Two rails under a laboratory incubator join its rubber feet to the base plate. Both are the same part, so we need 2000 a year. Take the middle of the rail's underside as the datum, with x along the rail.

- **Base plate:** its underside is 31 mm above the datum. Its turned-down edges have their inside faces at x = ±322, with a 2 mm inside bend radius at the top. A third edge runs along the rail, 30 mm from its centre line.
- **Feet:** at x = ±294, each with a flat top of 58 mm diameter and an M10 stud that rises 20 mm.
- **Nuts:** M10 weld nuts, 17 mm across flats, with a collar of 12.4 mm diameter and 1.15 mm depth.
- **Load:** the loaded cabinet weighs 1330 N. On an uneven floor two feet may carry it all, so allow 670 N on each.

The floor may be wet.

Each foot can push up with 670 N, and the rail must carry that into the base plate 31 mm above. A channel does it with two bends: 54 mm wide, 31 mm high and 640 mm long, laser cut from 2 mm DC01 and powder coated after welding.

The foot's 58 mm top is wider than the channel, so it bears close to both webs and hardly bends the floor between them. The webs over one foot offer about 2 × 2 × 55 = 220 mm², which gives 3 MPa.

The sheet must be thicker than the weld nut's 1.15 mm collar. In 1 mm sheet the collar would stick out below and the foot would rock on it. Two 12.5 mm holes locate the collars.

The ends stop 2 mm short of the base plate's turned-down edges. There they clear its inside bend radius, and the webs can touch the plate along their whole length.

The model, in OpenSCAD:

```openscad
// Foot rail.

$fn = 96;

W = 660;
OUT = W / 2;
FOOT_H = 50;
BASE_Z = 83;
BASE_T = 2;
BASE_INSET = 6;
FOOT_X = 294;
WELD_NUT_HOLE = 12.5;

half = OUT - BASE_INSET - 2 * BASE_T;
high = BASE_Z - BASE_T - FOOT_H;
side = 27; // half the rail's outside width
eps = 0.01;


module drill(points, d, reach = 6) {
    for (p = points)
        translate(p) cylinder(d = d, h = 2 * reach, center = true);
}

// Upright section, standing on y = 0, with its two lower corners rounded.
module trough(half_width, height, radius) {
    hull() {
        for (x = [-1, 1] * (half_width - radius))
            translate([x, radius]) circle(radius);
        translate([-half_width, radius])
            square([2 * half_width, height - radius]);
    }
}

// Bent sheet: a channel open at the top, centred along x.
module folded(half_width, height, length, t) {
    rotate([90, 0, 90])
        linear_extrude(length, center = true)
            difference() {
                trough(half_width, height, 2 * t);
                translate([0, t]) trough(half_width - t, height - t + eps, t);
            }
}


difference() {
    folded(side, high, 2 * half, BASE_T);
    drill([[-FOOT_X, 0, 0], [FOOT_X, 0, 0]], WELD_NUT_HOLE);
}
```
